Wanted: the outer cover of the left wheel arm's gear case, 200,000 a year. Datum is the wheel axle: u forward, v up, w outward. The case's open edge is at w = 14.6; its outline is a belt round the axle (radius 25.7), the pivot at u = 63 (radius 16.6), a horn at (63, 41.5) (radius 3.8) and the idler at (25.6, 23) (radius 15.4). These radii hold at w = 0; by the open edge, draft has taken 0.18 mm off them.

- The arm swings on the pivot. Its outer bearing is a 6.3 mm seat between w = 24.9 and 27.4.
- Four 2.2 mm screws hold the cover on bosses in the case, at (72.8, 0), (60, 28), (8, 28) and (20, -19.5). Their heads are 4.2 mm wide and 1.8 mm high.
- Three 3 mm gear pins end in the cover: at (48, 0) and (27.2, 0) up to w = 14.8, at (25.6, 23) up to 15.8. Gears under them end at w = 10.3, 10.3 and 14.3.
- A 12 mm hub passes out at the axle and drives a climbing leg, whose inner face is at w = 18.1. The leg reaches 57 mm from the axle and sweeps past the pivot.
- The leg must stop at both ends of a 165 degree swing. It has an arc groove for this, 4.24 mm wide, at radius 14.5, with its floor at w = 20.2. With the leg stowed, one end is centred 135.3 degrees from u toward v. Its motor can push with 2.7 N m.

Dust must stay out.

The hardest duty is stopping the leg. At radius 14.5 mm, 2.7 N m becomes 186 N on a lug that fits a 4.24 mm groove. The lug is 4.1 mm thick and takes the force about 2.35 mm above its root: 437 N mm, or 65 MPa. Zinc bears that with room to spare, and die casting gives lug, pivot and pin seats in one shot.

The plate is 2 mm thick, from w = 14.6 to 16.6. The lug rises to 19.8 and ends 0.4 mm short of the groove's floor.

A boss carries the pivot out to the well's wall and ends in a 6 mm stub; it is hollow inside, so that the metal does not get thick.

Short bosses reach in to 0.1 mm above the gears and hold the pins in blind bores, which keeps pins in and dust out. The leg's hub runs in a 12.2 mm hole, and the gap of 0.1 mm all round would by itself let fine dust in to the gears. A felt ring, 11.5 mm inside, 20 mm outside and 1 mm thick, closes it: it is glued to the plate's outer face and grips the hub by 0.25 mm all round. It goes on after the cover and before the leg, so that the hub centres it; a hub that came up through a ring already glued on would push it off the plate. It is pressed down on the plate until the glue holds. The ring ends 0.5 mm short of the leg: only the well's wall keeps the leg on its hub, and felt squeezed under it would push it outward. The ring is a piece of its own, so the program builds only the casting. Screw heads are sunk 0.7 mm and clear the leg by 0.4 mm.

CAD program (FreeCAD, mm):

```python
"""Left arm cover. The origin is on the wheel axle; x runs backward (x = -u), y is v and z is w."""

import math
import FreeCAD as App
import Part
from FreeCAD import Vector

LEFT = 1
DRAFT = 0.5
THIN = 2.0
SMALL_CLEAR = 2.5
LEAD_IN = 0.3
DROP = 16  # wheel travel
ARM_L = 63
ARM_X = 126
ARM_W = 14.6
ARM_END_R = 25.7
TILT = math.degrees(math.asin(DROP / ARM_L))
WELL = [(106, -81.5), (144.5, -81.5), (153.4, -68), (153.4, 42), (106, 42)]
WELL_OUT = WELL[2][0]
COARSE = 0.8
PINION_Z = 12
SECOND_Z = 40
WHEEL_Z = 56
IDLER_Z = 30
PLANES = [(2.4, 6.2), (6.5, 10.3), (10.6, 14.3)]
SECOND_U = COARSE * (PINION_Z + WHEEL_Z) / 2
FIRST_U = SECOND_U + COARSE * (PINION_Z + SECOND_Z) / 2
IDLER_ANGLE = 42
GEAR_PIN_L, GEAR_PIN_FEET, END_PLAY = 14, (0.8, 0.8, 1.8), 0.1  # each pin is shut in between two blind holes
COLLAR_R = 16.6
STUB_R = 3
HORN_V = 42.5
ARM_SCREWS = [(72.8, 0), (60, 28), (8, 28), (20, -19.5)]
LEG_LUG_R, LEG_LUG_AT, LEG_LUG_TOP = 2, (14.5, 150), 19.8  # stop of the leg: radius and angle of its place, the angle from level while the arm hangs down by TILT


def polar(r, angle, at=(0, 0)):
    return at[0] + r * math.cos(math.radians(angle)), at[1] + r * math.sin(math.radians(angle))


def bearing_of(a, b):
    return math.degrees(math.atan2(b[1] - a[1], b[0] - a[0]))


def hull(circles, z):
    """The belt line round circles (x, y, r), at height z."""
    reach = lambda c, a: c[0] * math.cos(a) + c[1] * math.sin(a) + c[2]
    ring = [max(circles, key=lambda c: reach(c, k * math.pi / 180 + 0.001)) for k in range(360)]
    ring = [c for c, before in zip(ring, ring[-1:] + ring) if c != before]
    ways = [bearing_of(a, b) - math.degrees(math.acos((a[2] - b[2]) / math.dist(a[:2], b[:2]))) for a, b in zip(ring, ring[1:] + ring)]
    point = lambda c, angle: Vector(*polar(c[2], angle, c), z)
    edges = []
    for c, after, come, go in zip(ring, ring[1:] + ring, ways[-1:] + ways, ways):
        edges.append(Part.Arc(point(c, come), point(c, come + (go - come) % 360 / 2), point(c, go)).toShape())
        edges.append(Part.LineSegment(point(c, go), point(after, go)).toShape())
    return Part.Wire(edges)


def prism(r, x, y, a, b, lean=DRAFT):
    """A disc extruded from a to b along Z, narrowing by lean degrees."""
    height = abs(b - a)
    way = Vector(0, 0, math.copysign(1, b - a))
    return Part.makeCone(r, r - height * math.tan(math.radians(lean)), height, Vector(x, y, a), way)


def bore(d, x, y, mouth, end):
    """A hole with a lead-in at its mouth."""
    lead = Part.makeCone(d / 2 + LEAD_IN, d / 2, LEAD_IN, Vector(x, y, mouth))
    return lead.fuse(Part.makeCylinder(d / 2, end - mouth - LEAD_IN, Vector(x, y, mouth + LEAD_IN)))


def pin(d, x, y, root, tip):
    """A round pin with a chamfered tip."""
    shank = Part.makeCylinder(d / 2, tip - root - LEAD_IN, Vector(x, y, root))
    return shank.fuse(Part.makeCone(d / 2, d / 2 - LEAD_IN, LEAD_IN, Vector(x, y, tip - LEAD_IN)))


IDLER_AT = polar(COARSE * (WHEEL_Z + IDLER_Z) / 2, IDLER_ANGLE)


def arm_xy(side, u, v):
    return -side * u, v


def arm_plan(side, inset, z):
    circles = [(0, 0, ARM_END_R), (ARM_L, 0, COLLAR_R), (ARM_L, HORN_V - 1, 3.8), (*IDLER_AT, 15.4)]
    return hull([(*arm_xy(side, u, v), r - inset) for u, v, r in circles], z)


def arm_pins(side):
    return [arm_xy(side, *at) for at in ((FIRST_U, 0), (SECOND_U, 0), IDLER_AT)]


side = LEFT

pivot, outer, shoulder = arm_xy(side, ARM_L, 0), ARM_W + THIN, WELL_OUT - 2.85 - ARM_X
lows = (PLANES[1][1], PLANES[1][1], PLANES[2][1])

# plate with 1 degree of draft and a 0.4 chamfer round its outer face
edge, slope = 0.4, math.tan(math.radians(1))
plate = Part.makeLoft([
    arm_plan(side, 0.18, ARM_W),
    arm_plan(side, 0.18 + (THIN - edge) * slope, outer - edge),
    arm_plan(side, 0.18 + THIN * slope + edge, outer),
], True, True)

bosses = [prism(2.9, *at, ARM_W, low + 0.1) for at, low in zip(arm_pins(side), lows)]
bosses.append(prism(4.5, *pivot, outer, shoulder))
bosses.append(pin(2 * STUB_R, *pivot, shoulder, WELL_OUT - ARM_X - 0.3))
bosses.append(prism(LEG_LUG_R + 0.05, *arm_xy(side, *polar(LEG_LUG_AT[0], LEG_LUG_AT[1] - TILT)), outer, LEG_LUG_TOP, 1))
body = plate.multiFuse(bosses).removeSplitter()

holes = [prism(2.2, *pivot, ARM_W, shoulder - 1.5, 2)]
holes.append(bore(12.2, 0, 0, ARM_W, outer))  # a felt ring, glued on outside, seals the leg's hub in this hole
for at, low, foot in zip(arm_pins(side), lows, GEAR_PIN_FEET):
    holes.append(bore(3.05, *at, low + 0.1, foot + GEAR_PIN_L + END_PLAY))
for at in ARM_SCREWS:
    x, y = arm_xy(side, *at)
    holes.append(Part.makeCylinder(SMALL_CLEAR / 2, THIN, Vector(x, y, ARM_W)))
    holes.append(Part.makeCylinder(2.3, 0.7, Vector(x, y, outer - 0.7)))
for hole in holes:
    body = body.cut(hole)

result = body.removeSplitter()
Part.show(result)
```
